- Ties the body of a hollow-shaft encoder to a motor: stiff against turning, soft enough to follow the shaft.
- Motor side: two M2.5 screws on the x axis, 43 mm apart, heads 5 mm.
- Encoder side: two M2 screws on the y axis, 25.4 mm apart, heads 4 mm.
- Shaft run-out 0.02 mm in any direction; the encoder's small bearings should feel no more than 10 N from it. Heat also moves the shaft about 0.1 mm along its axis.
- At assembly the encoder must turn 8° each way before it is clamped.
- Encoder hub, 10 mm across, spins in the middle.
- Room: a 53 mm circle. Level with the screws' seats lie the motor's rim, 48 mm inside, and the encoder's nose, 23 mm across; the plate's moving frame must pass between them and touch neither.
- 100,000 a year, around 100 °C, for the motor's whole life.

Flat links bending in one sheet give this motion without joints or play. I stamp the plate from 0.3 mm hard 301 stainless strip, which stays springy and does not rust.

Two wings take the motor's screws and two ears the encoder's. Behind each wing a slot 1.7 x 21.6 leaves a link 0.6 mm wide, which gives along x. Each ear hangs in the middle of another 0.6 mm link across the central opening, which gives along y. All four bend out of the plane for the axial movement.

The estimated stiffness is 250 and 190 N/mm across the shaft, so 0.02 mm of run-out costs 250 x 0.02 = 5 N at most. That is still to be measured.

The wings' holes are arcs 2.7 mm wide about the shaft's axis, long enough for 8° each way. Inner corners are R0.4, against cracks. The two sides of each link are punched at different stations.

The part in build123d (millimetres):

```python
"""Spring plate. Holds the encoder against turning and lets it follow the shaft: the wings' links give along x, the ears' along y, and both along z."""

from build123d import *

WING_SPAN = 43  # screws of the encoder's spring plate
SPRING_T = 0.3
SPRING_FRAME = (40.6, 38, 47)  # length, width, and the circle that takes off its corners
SPRING_WINDOW = (24.4, 32)  # width and circle of the opening that the ears' links span
SPRING_GAP = (1.7, 21.6)  # the slots behind the wings' links
SPRING_LINK = 0.6  # width of the links: 250 and 190 N/mm across the shaft, 420 N m/rad about it
SPRING_R = 0.4
WING_W = 5
WING_SLOT = 2.7
EAR_D = 4.8
EAR_HOLE = 2.2
TRIM = 8  # degrees each way that the encoder turns in its wings' slots: 40 electrical
EAR_SPAN = 25.4


def wing_arcs(width):
    """Two slots of that width along the way that the wings' screws take while the encoder is trimmed."""
    with BuildSketch() as arcs:
        for angle in (0, 180):
            with BuildLine(mode=Mode.PRIVATE):
                arc = CenterArc((0, 0), WING_SPAN / 2, angle - TRIM, 2 * TRIM)
            SlotArc(arc, width)
    return arcs.sketch


(length, width, circle), (across, opening) = SPRING_FRAME, SPRING_WINDOW
with BuildSketch() as window:
    Circle(opening / 2)
    Rectangle(across, opening + 1, mode=Mode.INTERSECT)
    with GridLocations(0, EAR_SPAN, 1, 2):
        Rectangle(across, SPRING_LINK, mode=Mode.SUBTRACT)
        Circle(EAR_D / 2, mode=Mode.SUBTRACT)
    fillet(window.vertices(), SPRING_R)
with BuildPart() as plate:
    with BuildSketch() as flat:
        Rectangle(length, width)
        Circle(circle / 2, mode=Mode.INTERSECT)
        add(window.sketch, mode=Mode.SUBTRACT)
        with GridLocations(length - 2 * SPRING_LINK - SPRING_GAP[0], 0, 2, 1):
            RectangleRounded(*SPRING_GAP, SPRING_R, mode=Mode.SUBTRACT)
        add(wing_arcs(WING_W))
        fillet([v for v in flat.vertices() if WING_W - 1 < abs(v.Y) < WING_W + 1], SPRING_R)
        add(wing_arcs(WING_SLOT), mode=Mode.SUBTRACT)
    extrude(amount=SPRING_T)
    with GridLocations(0, EAR_SPAN, 1, 2):
        Hole(EAR_HOLE / 2)

result = plate.part
```
